- Keeps the inner rings of two ball bearings apart in the hub of a tool carousel. The hub turns, and its axle stands still.
- Heights count from the hub's lower end. The bearings are sealed, 30 x 62 x 16 mm, and lie at 0 to 16 and 92 to 108.
- The outer rings bear on shoulders inside the hub, at 16 and 92.
- The axle is 30 mm across. A nut M30 x 1.5 at its lower end presses the whole row of inner rings up against an axle shoulder at 108.
- The bearings' seals begin at 40.5 mm diameter and turn with the hub, whose bore between the bearings is 54 mm.
- Only the nut's clamping force passes through the part; the carousel's weight goes through the lower bearing into the nut.
- The place is closed, and stays dry. 400 a year.

The length decides whether the bearings run well. The hub holds the outer rings 76 mm apart, so the spacer is 76 mm long as well. If it were shorter, the nut would draw the inner rings together and squeeze the balls sideways. If it were longer, the hub would have end play.

The bore is 30.1 mm, which slides over the axle without steering the rings. The outside is 38 mm: it bears on the inner rings but stays 1.25 mm inside the turning seals. Edges are chamfered by 0.4 mm, so that no burr holds the faces apart.

Less its own chamfers and those of the rings, each end bears on 283 mm2, which carries 28 kN at only 100 MPa. Mild steel is therefore enough. The ring is turned from 40 mm bar, and a film of oil protects it inside the closed hub.

The part in CadQuery (millimetres):

```python
"""Hub spacer. z = 0 is its own lower end, which lies 16 above the hub's lower end.

GENEVA_Z, DISC_Z and HUB_Z are heights above the machine's floor; only the hub's length is taken from them."""

import cadquery as cq

GENEVA_Z = (1467, 1479)
DISC_Z = (1371, 1381)
HUB_BEARING = (30, 62, 16)


def size(span):
    return span[1] - span[0]


HUB_Z = (DISC_Z[0], GENEVA_Z[1])
bore = HUB_BEARING[0] + 0.1
outside = 38
length = size(HUB_Z) - 2 * HUB_BEARING[2]
chamfer = 0.4

result = (
    cq.Workplane("XY")
    .circle(outside / 2)
    .circle(bore / 2)
    .extrude(length)
    .faces("|Z")
    .edges()
    .chamfer(chamfer)
)
```
